Design the link between the roll joint and the wrist fork of a 6 kg welding robot. Every gram counts at the shoulder.

- The faces of its two neighbours are 230 apart on one axis.
- Roll joint: a hub of 126 diameter with a spigot 100 × 3, twelve M5 threads on a 116 circle, a 4 mm pin at radius 58 standing 4 proud, and opposite it a 5 mm hole for a zero gauge.
- Wrist fork: a round face of 80, a recess 32 × 4, eight M5 threads on a 42 circle and a 4 mm pin at radius 32, standing 4 proud, on the same side as the hub's pin and midway between two threads. Its cable bore is 26, and its screws cannot be reached from the fork's side.
- Four cables pass inside and twist by 180° each way.
- Leads outside need something to be tied to near the root.
- In work, bending up to 560 N m at the root, falling toward the wrist; torque 98 N m.
- Welding shop; 300 a year.

A hollow cone suits a moment that falls toward the wrist and leaves the middle free for cables. I cast it in A356 round a single core, heat treated to T6 by the foundry. Sand patterns suit 300 a year. Both flanges are then turned and drilled.

The wall is about 7 mm over most of the length and thicker toward the fork. The outside shrinks from 106 at the root to 72, then swells to the 80 face. At the narrowest place, 72 over 58, even the full 560 N m would give only 26 MPa.

The fork's screws are driven from inside, through the wide end. Their heads reach 50.5 across, and their seat is turned to 53. Both flanges are 10 thick. One has a 100 bore for the hub's spigot, the other a 32 spigot round the 26 cable bore. The cables twist at the inner edge of that bore and would chafe through on a sharp one, so it is rounded to 2 mm. The radius ends at 30 across, and the screws' heads begin at 33.5. Two cast pegs at the root take cable ties. They taper to the tip, and the shorter stands only about 6.5 proud, so a lead could pull its tie off a plain peg: each has a 4 mm hole drilled across it, 53.5 from the forearm's axis, for a tie up to 3.6 wide to pass through.

The part in build123d (millimetres):

```python
"""Forearm."""

import math
from functools import cache
from typing import NamedTuple
from build123d import *

STOCK = 3  # machining stock on castings
SPIGOT_PLAY = 0.04
LEAD_IN = 0.5
PITCH = {3: 0.5, 4: 0.7, 5: 0.8, 6: 1, 8: 1.25, 10: 1.5, 12: 1.75, 16: 2}
TAP_DRILL = {3: 2.5, 4: 3.3, 5: 4.2, 6: 5, 8: 6.8, 10: 8.5, 12: 10.2, 16: 14}
CLEAR = {3: 3.4, 4: 4.5, 5: 5.5, 6: 6.6, 8: 9, 10: 11, 12: 13.5, 16: 18}
UP, DOWN, NEAR, FAR, FRONT, BACK = (0, 0, 1), (0, 0, -1), (0, -1, 0), (0, 1, 0), (1, 0, 0), (-1, 0, 0)
CENTRE = [(0, 0)]


def face(normal, x=0, y=0, z=0):
    """The plane through a point that looks along one of the six ways; its own x is the piece's x, or y on ends."""
    return Plane((x, y, z), x_dir=FAR if normal in (FRONT, BACK) else FRONT, z_dir=normal)


def polar(r, degrees):
    return r * math.cos(math.radians(degrees)), r * math.sin(math.radians(degrees))


def ring(pcd, count, start=None):
    """A screw circle; it straddles the axes unless a start angle is given."""
    return [polar(pcd / 2, (180 / count if start is None else start) + 360 * k / count) for k in range(count)]


class Holes(NamedTuple):
    """Round features sunk into a face, from `over` above it to `depth` below.
    kind: through, sink (through, countersunk by its lead), tap (blind), tap through, ream (blind), spot (flat floor), bore (milled), seat (a fit, with a lead-in) or slot (from one place to the other)."""

    face: Plane
    at: list
    d: float
    depth: float
    kind: str = "through"
    over: float = 0
    lead: float = LEAD_IN


class Flat(NamedTuple):
    """A milled floor w x h with corners of radius r, centred on its face, cleared from `over` above it."""

    face: Plane
    w: float
    h: float
    r: float
    over: float = 2 * STOCK


ROLL_OUT_Z = 21
SMALL_PIN_D, SMALL_PIN_IN, SMALL_PIN_OUT = 4, 6, 4  # locating pins: diameter, depth in the piece that holds them, and how far they stand proud
ZERO_PIN_D = 5  # a gauge pin drops through two holes across a joint when its axis stands at zero


def pin_seat(seat, x, depth=SMALL_PIN_IN):
    return Holes(seat, [(x, 0)], SMALL_PIN_D, depth, "ream")


def zero_hole(at, depth, over=0):
    return Holes(at, CENTRE, ZERO_PIN_D, depth, "ream", over, 0)


NOSE_X = 135
HUB_X, FOREARM_X, FORK_X = NOSE_X + ROLL_OUT_Z, 172, 402
HUB_R = 63
HUB_PILOT = 100
HUB_PCD = 116
HUB_H = FOREARM_X - HUB_X
HUB_TAPS = Holes(face(UP, z=HUB_H), ring(HUB_PCD, 12), 5, HUB_H - 4, "tap through")
FOREARM_L, FORK_R, FORK_PILOT, FORK_PCD, FORK_BORE, FOREARM_FLANGE = FORK_X - FOREARM_X, 40, 32, 42, 26, 10
FOREARM_CURVE = [(53, 14), (51, 43), (42.5, 120), (36, 185), (37, 208), (FORK_R + 2, 228)]
FOREARM_BORE = [(46, 14), (44, 43), (35.5, 120), (29, 185), (27, FOREARM_L - FOREARM_FLANGE - 2)]
PEG_Z = 50
PEG_HOLES = Holes(face(FRONT, 6, 0, PEG_Z), [(-53.5, 0), (53.5, 0)], 4, 12)  # across the pegs, so that a tie can't be pulled off
BORE_EDGE_R = 2  # on the cable bore's inner edge, where the cables twist
FOREARM_SCREWS = Holes(face(UP, z=FOREARM_FLANGE), HUB_TAPS.at, CLEAR[5], FOREARM_FLANGE)
FOREARM_ZERO = zero_hole(face(DOWN, HUB_PCD / 2), FOREARM_FLANGE + 0.5)
FORK_SCREWS = Holes(face(DOWN, z=FOREARM_L - FOREARM_FLANGE), ring(FORK_PCD, 8), CLEAR[5], FOREARM_FLANGE)  # inside, driven through the wide end
FORK_PIN_R = 32
FOREARM_PINS = [pin_seat(at, x, SMALL_PIN_OUT + 0.5) for at, x in ((face(DOWN), -HUB_PCD / 2), (face(UP, z=FOREARM_L), -FORK_PIN_R))]


def chamfered(outline):
    """The points of a turned outline with its chamfers cut."""
    points = []
    for before, p, after in zip(outline[-1:] + outline[:-1], outline, outline[1:] + outline[:1]):
        if len(p) == 2:
            points.append(p)
        else:
            points += [tuple(p[i] + (q[i] - p[i]) * p[2] / math.dist(p[:2], q[:2]) for i in (0, 1)) for q in (before, after)]
    return points


def turn(outline, at=Plane.XY, mode=Mode.ADD):
    """Revolves an outline of (radius, height) about the normal of a face."""
    with BuildSketch(at * Plane.XZ.location) as half:
        Polygon(*chamfered(outline), align=None)
    return revolve(half.sketch, Axis(at.origin, at.z_dir), mode=mode)


def cutter_depths(holes):
    """The drill's diameter, the depth of its full diameter, and the depth of the tap or reamer after it."""
    if holes.kind in ("through", "sink"):
        return holes.d, holes.depth + 1, None
    if holes.kind == "ream":
        return holes.d - (0.2 if holes.d > 5 else 0.1), holes.depth + 1.5, holes.depth
    depth = holes.depth + (2 * PITCH[holes.d] + 0.5 if holes.kind == "tap through" else 0)
    return TAP_DRILL[holes.d], depth + 2 * PITCH[holes.d], depth


def hole_outline(holes):
    r, top = holes.d / 2, [(0, holes.over), (holes.d / 2, holes.over)]
    if holes.kind in ("seat", "ream", "sink") and holes.lead:
        top = [(0, 0), (r + holes.lead, 0), (r, -holes.lead)]
    if holes.kind in ("spot", "bore", "seat"):
        return top + [(r, -holes.depth), (0, -holes.depth)]
    drill, deep, finished = cutter_depths(holes)
    step = [(r, -finished), (drill / 2, -finished)] if finished else []
    return top + step + [(drill / 2, -deep), (0, -deep - drill / 2 * math.tan(math.radians(20)))]


def machine(*features):
    """Cuts Holes and Flats."""
    for f in features:
        if isinstance(f, Flat):
            with BuildSketch(f.face) as floor:
                RectangleRounded(f.w, f.h, f.r)
            extrude(floor.sketch, f.over, mode=Mode.SUBTRACT)
        elif f.kind == "slot":
            prism(lobe(f.at[0], f.d / 2, f.at[1], f.d / 2), f.face.offset(-f.depth), f.depth + f.over, Mode.SUBTRACT)
        else:
            with BuildPart() as cutter:
                turn(hole_outline(f))
            with Locations(*places(f)):
                add(cutter.part, mode=Mode.SUBTRACT)


def places(holes, lift=0):
    return [holes.face.location * Pos(*p, lift) for p in holes.at]


def lobe(a, ra, b, rb):
    """Two round ends joined by their tangents."""
    way = math.degrees(math.atan2(b[1] - a[1], b[0] - a[0]))
    side = math.degrees(math.acos((ra - rb) / math.dist(a, b)))
    on_a, on_b = (lambda t: Vector(a) + polar(ra, way + t)), (lambda t: Vector(b) + polar(rb, way + t))
    with BuildSketch() as outline:
        with BuildLine():
            ThreePointArc(on_a(side), on_a(180), on_a(-side))
            Line(on_a(-side), on_b(-side))
            ThreePointArc(on_b(-side), on_b(0), on_b(side))
            Line(on_b(side), on_a(side))
        make_face()
    return outline.sketch


def prism(outline, at, height, mode=Mode.ADD):
    return extrude(at * outline, height, dir=at.z_dir, mode=mode)


FOREARM_ENDS = [[(0, -10), (80, -10), (80, FOREARM_FLANGE), (HUB_R, FOREARM_FLANGE), (HUB_R, 1), (HUB_R - 1, 0), (HUB_PILOT / 2 + LEAD_IN, 0), (HUB_PILOT / 2, LEAD_IN), (HUB_PILOT / 2, 4), (0, 4)],
                [(0, FOREARM_L + 10), (0, FOREARM_L + 3), (FORK_PILOT / 2 - LEAD_IN, FOREARM_L + 3), (FORK_PILOT / 2 - SPIGOT_PLAY / 2, FOREARM_L + 3 - LEAD_IN), (FORK_PILOT / 2 - SPIGOT_PLAY / 2, FOREARM_L),
                 (FORK_R - LEAD_IN, FOREARM_L), (FORK_R, FOREARM_L - LEAD_IN), (FORK_R, FOREARM_L - 14), (80, FOREARM_L - 14), (80, FOREARM_L + 10)],
                [(0, FOREARM_L + 3), (FORK_BORE / 2 + 1, FOREARM_L + 3), (FORK_BORE / 2, FOREARM_L + 2), (FORK_BORE / 2, FOREARM_L - 14), (0, FOREARM_L - 14)]]  # what the lathe takes
FOREARM_BACKS = [[(53.2, FOREARM_FLANGE), (80, FOREARM_FLANGE), (80, FOREARM_FLANGE + 4), (53.2, FOREARM_FLANGE + 4)],
                 [(0, FOREARM_L - FOREARM_FLANGE - 4), (26.5, FOREARM_L - FOREARM_FLANGE - 4), (26.5, FOREARM_L - FOREARM_FLANGE), (0, FOREARM_L - FOREARM_FLANGE)]]  # seats of the screws


@cache
def forearm_skin():
    with BuildPart() as skin:
        with BuildSketch(Plane.XZ):
            with BuildLine():
                Polyline(FOREARM_CURVE[0], (54, FOREARM_FLANGE + 2), (HUB_R + 2, FOREARM_FLANGE + 1), (HUB_R + 2, -2), (0, -7), (0, FOREARM_L + 7), (FORK_R + 2, FOREARM_L + 3.5), FOREARM_CURVE[-1])
                Spline(FOREARM_CURVE)
            make_face()
        revolve(axis=Axis.Z)
        for way, to in ((NEAR, 74), (FAR, 57)):  # two pegs, for tying on leads
            turn([(0, 40), (6, 40), (3.5, to, 1), (0, to)], face(way, z=PEG_Z))
    return skin.part


@cache
def forearm_room():
    (wide, _), (_, flange), neck = FOREARM_BORE[0], FOREARM_BORE[-1], FORK_BORE / 2 - 2
    with BuildPart() as room:
        with BuildSketch(Plane.XZ):
            with BuildLine():
                Polyline(FOREARM_BORE[0], (wide, -10), (0, -10), (0, FOREARM_L + 12), (neck, FOREARM_L + 12), (neck, flange), FOREARM_BORE[-1])
                Spline(FOREARM_BORE)
            make_face()
        revolve(axis=Axis.Z)
    return room.part


with BuildPart() as forearm:
    add(forearm_skin())
    add(forearm_room(), mode=Mode.SUBTRACT)
    for cut in FOREARM_ENDS + FOREARM_BACKS:
        turn(cut, mode=Mode.SUBTRACT)
    fillet(forearm.edges().sort_by_distance((0, FORK_BORE / 2, FOREARM_L - FOREARM_FLANGE))[0], BORE_EDGE_R)
    machine(FOREARM_SCREWS, FORK_SCREWS, FOREARM_ZERO, *FOREARM_PINS, PEG_HOLES)

result = forearm.part
```
